Two thrusters hang under a 3 mm ASA hull, 200 mm apart. Inside the boat something must spread their loads: 55 N of thrust each, and a 200 N sideways knock on a skeg tip 125 mm below. One per boat, 40 a year, in a damp bilge.

Datum: the aft bulkhead's after face on the centreline, x aft, mm. Two risers, 184 x 54 and 5 high, lie on the floor from x 0, centred at y ±100. M6 studs come up at x 14, 92 and 170, at y ±86 and ±114, inside 10 mm steel sleeves that end flush with the risers. Their nuts are 10 across flats. An M12 x 1.5 cable gland screws in at x 132, y ±100. The bulkhead's limber hole, 16 wide, is at the centre, and bilge water must still run aft from it. A foam block hangs over the centre, 13 above the risers' tops.

A pad per thruster would leave the thin hull to resist each sideways knock, so one frame ties both together. It is 5 mm aluminium 5052-H32, laser cut, 184 x 254 mm outside.

Two crossbars 30 mm wide join the sides. A 200 N knock at 125 mm gives 25 N m. If the bars took all of it, 25,000/(2 x 125 mm³) = 100 MPa, which this alloy stands without yielding. In practice the hull shares the load.

The middle is open, 116 x 146 mm, which saves weight. The forward bar is set back 8 mm from the bulkhead, so water leaves the limber hole freely and runs under both bars in the risers' 5 mm gap.

The twelve stud holes are 6.6 mm; the plate bears directly on the steel sleeves, so the nuts don't squeeze the plastic. The gland holes are tapped in the plate itself, which needs no locknut.

CAD program (CadQuery, mm):

```python
"""Thruster backing plate. Here x = 0 lies 162 mm aft of the bulkhead's after face, and z = 0 is the underside, on the risers' tops."""

import cadquery as cq

CLEAR = {3: 3.4, 4: 4.5, 5: 5.5, 6: 6.6}
THRUSTER_Y = 100
SHOE_X = -70
SHOE_L = 184
SHOE_W = 54
BACKING_T = 5
SHOE_STUDS = [(x, y) for x in (-148, -70, 8) for y in (-14, 14)]
CROSSBAR_W = 30
CROSSBAR_BACK = 8
LEAD_X = -30


def rounded_plate(x, length, width, radius):
    """A flat piece with rounded corners, centred on (x, 0)."""
    return (
        cq.Workplane("XY")
        .center(x, 0)
        .rect(length, width)
        .extrude(BACKING_T)
        .edges("|Z")
        .fillet(radius)
    )


between = 2 * THRUSTER_Y - SHOE_W
frame = (
    rounded_plate(SHOE_X, SHOE_L, 2 * THRUSTER_Y + SHOE_W, 8)
    .cut(rounded_plate(SHOE_X + CROSSBAR_BACK / 2, SHOE_L - 2 * CROSSBAR_W - CROSSBAR_BACK, between, 10))
    .cut(rounded_plate(SHOE_X - SHOE_L / 2, 2 * CROSSBAR_BACK, between, 6))
)

result = (
    frame.faces(">Z")
    .workplane(origin=(0, 0, 0))
    .pushPoints([(x, y + side) for side in (-THRUSTER_Y, THRUSTER_Y) for x, y in SHOE_STUDS])
    .hole(CLEAR[6])
    .faces(">Z")
    .workplane(origin=(0, 0, 0))
    .pushPoints([(LEAD_X, -THRUSTER_Y), (LEAD_X, THRUSTER_Y)])
    .hole(12)  # M12 x 1.5 for the glands
)
```
